On a 54 x 37 mm ceramic tile, this conductor joins the undersides of four power chips to a terminal and, on one tile of the two in a module, also to two bridges. The origin is the tile's centre.

It has to carry:
- two chips 12 x 12 mm at (±14, 5.5) and two 9 x 9 mm at (±14, −6);
- a terminal's solder patch, 12 x 8 mm at (0, 4.5);
- two bridge patches, 6 x 4 mm at (±22.5, −8).

Other copper on the same face: a control track whose edge is at y 13.5, a band whose edge is at y −12.5, and a tongue from that band, 14 mm wide, reaching y −6.5. Keep 1 mm from all of it and from the tile's edge, since up to 1200 V stands across the gaps under gel. The tile's other face has 0.3 mm of copper.

Current is 150 A to each side of the terminal. The tile takes the heat away. The foil is bonded to it near 1070 °C. We use 400,000 a year.

This foil fills the room that the 1 mm gaps leave: 52 x 24 mm, with a notch 16 mm wide and 6 mm deep in one long edge for the neighbouring tongue. The chips then sit 1 mm or more inside its edges.

It is blanked from ETP copper, which conducts both the current and the heat well. The thickness is 0.3 mm, like the copper on the tile's other face, so that the two pull alike as they cool from bonding.

Beside the terminal, the notch leaves 18 mm of width for the current. There 150 A passes through 18 × 0.3 = 5.4 mm², or 28 A/mm². That would be high for a strip in air, but the whole face lies on cooled ceramic.

All corners have a 0.5 mm radius. Sharp ones would raise the field across the gaps and wear the die.

CAD program (build123d, mm):

```python
"""Collector foil. The origin is the middle of its 52 x 24 outline, on the underside; this lies at y 0.5 from the tile's centre."""

from build123d import *

TILE_W = 54
FOIL_T = 0.3
FOIL_R = 0.5
GAP = 1
COLLECTOR_L = 24
LAND_W, LAND_L = 14, 6  # tongue of the neighbouring band
FOIL_W = TILE_W - 2 * GAP


def foil_outline(length, side):
    """A band with a tongue standing out of its +y edge (side 1), or with a notch in its -y edge for the neighbour's tongue (side -1)."""
    x, y, land = FOIL_W / 2, side * length / 2, LAND_W / 2 + (GAP if side < 0 else 0)
    return [(-x, -y), (x, -y), (x, y), (land, y), (land, y + LAND_L), (-land, y + LAND_L), (-land, y), (-x, y)][::side]


outline = foil_outline(COLLECTOR_L, -1)

with BuildPart() as p:
    with BuildSketch() as band:
        Polygon(outline, align=None)
        fillet(band.vertices(), FOIL_R)
    extrude(amount=FOIL_T)

result = p.part
```
